Design the piston of a nine-cylinder axial piston motor for excavator travel. Oil pushes it out of its cylinder, and a slanted plate turns that push into rotation.

- Cylinder: bronze-lined, 26.00 diameter. Taking the middle of the ball joint's travel as zero, its mouth is at 27 and its floor at 114.
- The joint moves 16.9 each way along the cylinder.
- Outer end: a ball in a bronze shoe with a 20.00 socket. The shoe's lip grips past the ball's middle; its inner edge lies 4 above the centre at 9.2 radius. The shoe tilts up to 18 degrees.
- Oil must pass through the piston to feed the shoe.
- Pressure 343 bar: 18.2 kN along the piston and 5.9 kN sideways at the ball.
- Up to 1,900 rpm, so low mass helps.
- Yearly need: 27,000.

Length comes first. At the top of its travel the joint is 97.1 from the cylinder's floor, so 95 from ball centre to end leaves 2.1.

The neck is the weak place. When the shoe tilts 18°, its lip comes to 7.5 from the piston's axis, so the neck is 14 across and clears it by 0.5. There the push gives 122 MPa and the side load about 216 MPa of bending. A 3.5 radius runs the neck into the shoulder.

Body and ball are each 0.04 under their bores on diameter. A 15 mm hollow, 73 deep, takes out about 100 g of steel and leaves a wall of 5.5. From it a 2.5 mm hole runs on through the ball, which has a flat at its end, to feed the shoe.

It is turned from 42CrMo4, then nitrided and ground, for a hard surface against bronze at both ends.

CAD program (CadQuery, mm):

```python
"""Piston. From the centre of its ball. Oil passes through it to the shoe."""

import cadquery as cq

FIT = 0.02
BORE_R = 13
PISTON_L = 95
BALL_R = 10

PISTON_NECK_R, PISTON_NECK_ROOT, PISTON_HOLLOW_R, PISTON_HOLLOW, PISTON_JET = 7, 3.5, 7.5, 22, 2.5

r = BORE_R - FIT
piston = (
    cq.Workplane("XZ")
    .polyline([(0, 0), (PISTON_NECK_R, 0), (PISTON_NECK_R, 12), (r, 15), (r, PISTON_L), (0, PISTON_L)])
    .close()
    .revolve(360, (0, 0, 0), (0, 1, 0))
)
piston = piston.edges(cq.selectors.NearestToPointSelector((0, 0, 12))).fillet(PISTON_NECK_ROOT)
piston = piston.faces(">Z").edges().chamfer(0.5)

ball = cq.Workplane("XY").sphere(BALL_R - FIT)
below = cq.Workplane("XY").workplane(offset=0.7 - BALL_R).rect(4 * BALL_R, 4 * BALL_R).extrude(-BALL_R)
piston = piston.union(ball.cut(below))

result = (
    piston.faces(">Z")
    .workplane(origin=(0, 0, PISTON_L))
    .cboreHole(PISTON_JET, 2 * PISTON_HOLLOW_R, PISTON_L - PISTON_HOLLOW)
)
```
